The screen of a small robot is joined to the main board by an eight-way cable, unplugged whenever the top comes off. Design the board-side socket's housing with its solder tails.

Datum: the board's top face and the plane of the socket's mouth. The cable's plug is 17.8 mm wide, 4.5 high and 6.85 long, and must go in 4.6 mm, parallel to the board, with its underside 0.5 mm up. On top it has a key 12.4 mm wide and 2.8 long, which stands 0.5 proud and starts 1.8 behind the plug's leading end. The eight ways are 2 mm apart. Friction alone holds the plug, and it must not go in upside down.

The socket sits between two motors whose wires leave 23 mm of width. It is soldered flat to pads on the top face. 5,000 a year.

A low side-entry housing suits a cable that leaves parallel to the board. I mould it in PA6, which is tough enough for thin walls and a plug that is often pulled out.

The body is 19.9 mm wide, 6 deep and 5.5 high, so it passes between the motor wires with 1.5 mm on each side. Its cavity is 4.6 mm deep, 17.9 mm wide and 4.6 mm high, 0.1 mm wider and higher than the plug. A squeeze on the plug can't be relied on for the friction: even with careful moulding, the plug and the cavity each vary by about 0.05 mm either way, so a cavity meant to be 0.04 mm tight comes out anywhere from 0.14 mm tight to 0.06 mm loose. The plug therefore slides in freely, and the grip comes from its spring contacts on the socket's pins. The side walls are 1 mm thick, the roof 0.4 mm and the back wall 1.4 mm.

A slot 12.8 mm wide is cut through the roof from the mouth, 3 mm deep, for the key. The floor has no slot, so an upside-down plug goes in only 1.8 mm before its key stops at the mouth.

Eight flat tails, 0.5 x 0.3 mm at 2 mm pitch, run 2.4 mm out behind the body at board level. There the joints can be seen and reached with an iron, since PA6 would melt in a lead-free reflow oven.

Tails that stop at the outer face of the back wall join nothing to the plug. So each tail is the flattened and trimmed end of a tinned brass pin, 0.5 mm square, which passes through the back wall 2.75 mm above the board and stands 2.5 mm into the cavity. Behind the wall the pin drops to the board, which leaves 1.9 mm of the tail clear for the iron. The pins' tips are 2.1 mm inside the mouth, where an upside-down plug doesn't reach them.

The pins meet the plug at half its height. I ask the plug's designer for eight openings there, 2.25 mm above its underside and at least 2.7 mm deep from its leading end, with a spring contact in each.

CAD program (CadQuery, mm):

```python
"""Display socket. JST PH side-entry header, 2 mm pitch: mouth on y = 0, facing +y."""

import cadquery as cq

UP = (True, True, False)
PLUG_PLAY = 0.1  # what the cavity is wider and higher than the plug
PH_WAYS, PH_PITCH, PH_W, PH_L, PH_H, PH_DEEP = 8, 2, 19.9, 6, 5.5, 4.6
PLUG_W = 17.8
PLUG_H = 4.5
PIN, PIN_L, PIN_Z = 0.5, 2.5, PH_H / 2  # square pin: its side, its length in the cavity and its height above the board
TAIL_L, TAIL_H = 2.4, 0.3


def row(count, pitch):
    return [(k - (count - 1) / 2) * pitch for k in range(count)]


socket = cq.Workplane("XY", origin=(0, -PH_L / 2, 0)).box(PH_W, PH_L, PH_H, centered=UP)
cavity = cq.Workplane("XY", origin=(0, -PH_DEEP / 2, (PH_H - PLUG_H) / 2)).box(
    PLUG_W + PLUG_PLAY, PH_DEEP, PLUG_H + PLUG_PLAY, centered=UP
)
slot = cq.Workplane("XY", origin=(0, -1.5, PH_H - 1)).box(PLUG_W - 5, 3, 1, centered=UP)
socket = socket.cut(cavity).cut(slot)

# each pin runs through the back wall, then drops to its tail; the bends are drawn square
tip, back = PIN_L - PH_DEEP, -PH_L - PIN
pin = (
    cq.Workplane("YZ")
    .polyline(
        [
            (tip, PIN_Z - PIN / 2),
            (tip, PIN_Z + PIN / 2),
            (back, PIN_Z + PIN / 2),
            (back, TAIL_H),
            (-PH_L - TAIL_L, TAIL_H),
            (-PH_L - TAIL_L, 0),
            (-PH_L, 0),
            (-PH_L, PIN_Z - PIN / 2),
        ]
    )
    .close()
    .extrude(PIN / 2, both=True)
)
for x in row(PH_WAYS, PH_PITCH):
    socket = socket.union(pin.translate((x, 0, 0)))

result = socket
```
